Each terminal of a battery module needs an M8 thread, held in the plastic front panel, that clamps a soft aluminium bar and a copper link under one bolt tightened to 17.5 Nm. Measured from the panel's front face, on which the bar lies with a 9 mm hole, the bolt reaches 8 mm in, and a metal end plate that must stay insulated from it stands 16 mm in; the current passes directly from bar to link. The thread's holder must neither turn nor pull out when links are changed in service, and 96,000 are needed a year.

The bolt's pull, about 17.5 Nm / (0.2 × 8 mm) = 10.9 kN, squeezes the soft bar against this nut's face. A standard M8 nut, 13 mm across flats, would press on 83 mm² round the bar's 9 mm hole, or 132 MPa. At 17 mm across flats the area is 187 mm² and the pressure 58 MPa.

The nut is moulded into the panel with its face flush, so the clamping force goes through the bar and not through the plastic. Its flats take the torque. A groove 3 mm wide, turned down to 14 mm diameter, fills with plastic and keeps the nut from pulling out. The thread is open at the back, where the plastic closes over it: with the bore empty, the melt would run in and foul the bolt. In the mould, each nut is therefore screwed onto a threaded pin that fills its bore over the full 10 mm, and the pin is unscrewed before the mould opens.

The height of 10 mm holds the bolt's 8 mm and leaves 6 mm to the end plate for insulating plastic. As the nut carries no current, steel will do. Free-cutting hexagon bar already has the flats, so a lathe only drills, taps, grooves and parts it. Zinc plating protects it.

The model, in FreeCAD:

```python
"""Terminal nut. Moulded in: its flats take the bolt's torque, and the plastic in its groove the pull. Origin: its face."""

import math

import FreeCAD as App
import Part
from FreeCAD import Vector

NUT_AF, NUT_H, NUT_WAIST, NUT_GROOVE = 17, 10, 14, 3  # M8, moulded in: its wide face spreads the bolt's pull over the soft bar

corner = NUT_AF / 2 / math.cos(math.pi / 6)
points = [Vector(corner * math.cos(i * math.pi / 3), corner * math.sin(i * math.pi / 3), 0) for i in range(6)]
hexagon = Part.Face(Part.makePolygon(points + points[:1]))
nut = hexagon.extrude(Vector(0, 0, NUT_H))

groove_base = Vector(0, 0, (NUT_H - NUT_GROOVE) / 2)
groove = Part.makeCylinder(NUT_AF, NUT_GROOVE, groove_base).cut(
    Part.makeCylinder(NUT_WAIST / 2, NUT_GROOVE, groove_base)
)
nut = nut.cut(groove)
nut = nut.cut(Part.makeCylinder(8 / 2, NUT_H))  # tapped M8 right through; a threaded pin fills it in the mould

result = nut
Part.show(result)
```
